Each of the two arms that hold a crawler's tilting camera is closed on its outside by a cover, 400 a year in all. Datum is the tilt axis and the arm's outer face: the arm is 56 mm high, rounded about the axis, and ends 75.2 mm behind it. On one arm a belt, 26.6 mm across at the tilt axis, runs to a pulley 59.7 mm behind, and the shaft in its bearing bridge there stands 11.5 mm proud; on the other arm leads stand about 8 mm proud. A cord seal in the arm follows a slot-shaped line 37 mm wide, its end centres at 0 and 53.7 mm behind the axis. M3 holes lie at z ±23.5, at 0, 25, 50.2 and 69.2 mm behind the axis, and one 23.5 mm ahead. Fixed parts begin 25 mm beyond the arm's face, and outside pressure is 1 bar.

The two arms share outline, screws and seal line. If the room suits the taller contents, one cover does for both sides.

It is milled from 6061-T6 plate, inside first, and anodised. The flange follows the arm and is 6 mm thick, so it stays flat over the cord between nine M3 countersunk screws. Their heads sit flush, because the fork turns close to other parts.

The room is a slot 32 mm wide and 12 mm deep. It clears the belt by 2.7 mm at the side and the shaft's tip by 0.5 mm above.

A hump with 2.5 mm walls encloses it and stands 14.5 mm off the arm, well inside the 25 mm. Under 1 bar its flat top sees 0.5 × 0.1 × 32² / 2.5² = 8 MPa. The hump is 37 mm wide, which leaves the screw heads 1.6 mm beside it.

The part in OpenSCAD (millimetres):

```openscad
// Fork cover. The origin lies on the tilt axis in the arm's outer face; x points forward, y along the arm's height (z in the brief), z outward.

$fn = 96;

CLEAR_3 = 3.4;  // ISO 273 medium
FORK_Y = 89;
FORK_L = 31;
FORK_H = 56;
FORK_COVER_T = 6;
FORK_COVER_ROOM = 12;
FORK_COVER_WALL = 2.5;
BELT_CENTRES = 59.7;
TILT_MOTOR_Y = FORK_Y + FORK_L / 2;
TILT_Y = TILT_MOTOR_Y + BELT_CENTRES;
ARM_RIM = 23.5;
ARM_ROOM = [6 - BELT_CENTRES, 0, 32];  // end centres and width of the room in the covers
ARM_LONG_SCREWS = [for (s = [-1, 1], t = [-1, 1]) [-BELT_CENTRES + s * 9.5, t * ARM_RIM]];
ARM_SHORT_SCREWS = [each [for (x = [-25, 0], t = [-1, 1]) [x, t * ARM_RIM]], [ARM_RIM, 0]];
eps = 0.01;

// Bores with a lead-in chamfer.
module seat(places, d, depth, lead_in) {
    for (place = places)
        translate(place) {
            translate([0, 0, -depth - eps])
                cylinder(d = d, h = depth + 2 * eps);
            translate([0, 0, -lead_in])
                cylinder(r1 = d / 2, r2 = d / 2 + lead_in + eps, h = lead_in + eps);
        }
}

module arm_outline() {
    translate([FORK_Y - TILT_Y, -FORK_H / 2])
        square([TILT_Y - FORK_Y, FORK_H]);
    circle(d = FORK_H);
}

module belt_room(more = 0) {
    hull()
        for (x = [ARM_ROOM[0], ARM_ROOM[1]])
            translate([x, 0])
                circle(d = ARM_ROOM[2] + 2 * more);
}

difference() {
    union() {
        linear_extrude(FORK_COVER_T)
            arm_outline();
        linear_extrude(FORK_COVER_ROOM + FORK_COVER_WALL)
            belt_room(FORK_COVER_WALL);
    }
    translate([0, 0, -eps])
        linear_extrude(FORK_COVER_ROOM + eps)
            belt_room();
    translate([0, 0, FORK_COVER_T])
        seat(concat(ARM_LONG_SCREWS, ARM_SHORT_SCREWS), CLEAR_3, FORK_COVER_T, (6.72 - CLEAR_3) / 2);
}
```
